The last turning part of a welding robot carries the torch. Depths are measured back from its mounting face, and angles from the top with the axis at zero.

- Torch: eight M4 screws on a 73 mm circle, the first at 22.5°, and a 4 mm pin at 0° on the same circle. A hose pack needs a 50 mm hole.
- Bearing: inner ring 63.5 mm bore, 18.65 to 25 mm deep. It must be clamped against the driving gear.
- Gear: face 23 mm deep, with eight M3 threads on a 58 mm circle, 3.9° round from the torch's screws.
- Seal: 68 × 78 × 5 mm, from 9 to 14 mm deep, in a fixed cap.
- Load: 8 kg, 16.1 N m of tilt and a drive peak of 25 N m, at up to 720°/s.
- 800 a year.

Torch threads, seal and bearing all want steel, so one piece of C45 tube is turned for the three, drilled, and ground where the bearing sits and where the seal runs.

The front is a disc 80 mm across and 8 mm thick, 1 mm clear of the fixed cap. The M4 threads go right through it and come out just beyond the 68 mm seal track, which stays whole. A hub of 63.5 mm centres the bearing.

The hub stops 0.2 mm short of the gear. The eight M3 screws therefore press on the bearing's ring, and the gap can't steal their force. Friction on the ring's face, on average 32.6 mm from the axis, carries the torque: 8 × 2.3 kN × 0.15 × 32.6 mm = 90 N m, against the 25 N m peak. Their heads, 3 mm high, lie in counterbores 5.5 mm deep, so the torch sits flat.

CAD program (FreeCAD, mm):

```python
"""Tool flange. Its mounting face lies at z = 75 and looks along +z. With its axis, J6, at zero, the top is at 86.1 degrees from x toward y."""

import math
import FreeCAD as App
import Part
from FreeCAD import Vector


def polar(radius, angle, centre=(0, 0)):
    return centre[0] + radius * math.cos(math.radians(angle)), centre[1] + radius * math.sin(math.radians(angle))


def circle(d, count, first=0, centre=(0, 0)):
    return [polar(d / 2, first + 360 * k / count, centre) for k in range(count)]


def sleeve(bore, outside, z0, z1, edge=0.5):
    """The section of a ring with all four edges broken."""
    a, b = bore / 2, outside / 2
    return [(a, z0 + edge), (a + edge, z0), (b - edge, z0), (b, z0 + edge), (b, z1 - edge), (b - edge, z1), (a + edge, z1), (a, z1 - edge)]


def drilled(z, points, d, depth, head=0, sink=0):
    """A pattern of like holes down from z, under a counterbore of head across and sink deep."""
    holes = []
    for x, y in points:
        hole = Part.makeCylinder(d / 2, depth, Vector(x, y, z - depth))
        if head:
            hole = hole.fuse(Part.makeCylinder(head / 2, sink, Vector(x, y, z - sink)))
        holes.append(hole)
    return holes


CLEARANCE = {3: 3.4, 4: 4.5, 5: 5.5, 6: 6.6, 8: 9, 10: 11, 12: 13.5}
COUNTERBORE = {3: 6, 4: 8, 5: 10, 6: 11, 8: 14, 10: 17}
LEAD_IN = 0.5
NIP = 0.2  # left open between two pieces that clamp a bearing's ring, so that their screws bear on the ring
FLANGE = 75
MITRE_TEETH = 46
J6_BEARING = (63.5, 76.2, 6.35)
FLANGE_SEAL = (68, 78, 5)
WRIST_PASSAGE = 50
J6_SEAT = 50
FLANGE_R = 40
FLANGE_DISC = 8
J6_FACE = J6_SEAT + J6_BEARING[2]  # the bearing's front face, on which the flange's shoulder presses
FLANGE_TURN = 180 / MITRE_TEETH
FLANGE_BOLTS = circle(58, 8, 22.5)
FLANGE_HOLES = drilled(FLANGE, FLANGE_BOLTS, CLEARANCE[3], FLANGE - J6_SEAT - 2, COUNTERBORE[3], 5.5)
TOOL_TAPS = drilled(FLANGE, circle(73, 8, 22.5 - FLANGE_TURN), 4, FLANGE_DISC)  # for the torch's insulating disc
TOOL_PIN = drilled(FLANGE, [polar(36.5, 90 - FLANGE_TURN)], 4, 5)  # on top when J6 is at zero
FLANGE_SECTION = [*sleeve(WRIST_PASSAGE, J6_BEARING[0], J6_SEAT + 2 + NIP, J6_FACE, 0.3)[:4],
                  (J6_BEARING[0] / 2, J6_FACE), (FLANGE_SEAL[0] / 2 - LEAD_IN, J6_FACE), (FLANGE_SEAL[0] / 2, J6_FACE + 1.5),
                  (FLANGE_SEAL[0] / 2, FLANGE - FLANGE_DISC), (FLANGE_R, FLANGE - FLANGE_DISC), (FLANGE_R, FLANGE - LEAD_IN),
                  (FLANGE_R - LEAD_IN, FLANGE), (WRIST_PASSAGE / 2 + LEAD_IN, FLANGE), (WRIST_PASSAGE / 2, FLANGE - LEAD_IN)]


def half_section(profile):
    """The face (radius, z) of a round piece."""
    points = [Vector(r, 0, z) for r, z in profile]
    return Part.Face(Part.makePolygon(points + points[:1]))


def turned(profile):
    return half_section(profile).revolve(Vector(0, 0, 0), Vector(0, 0, 1), 360)


result = turned(FLANGE_SECTION).cut(FLANGE_HOLES + TOOL_TAPS + TOOL_PIN).removeSplitter()
Part.show(result)
```
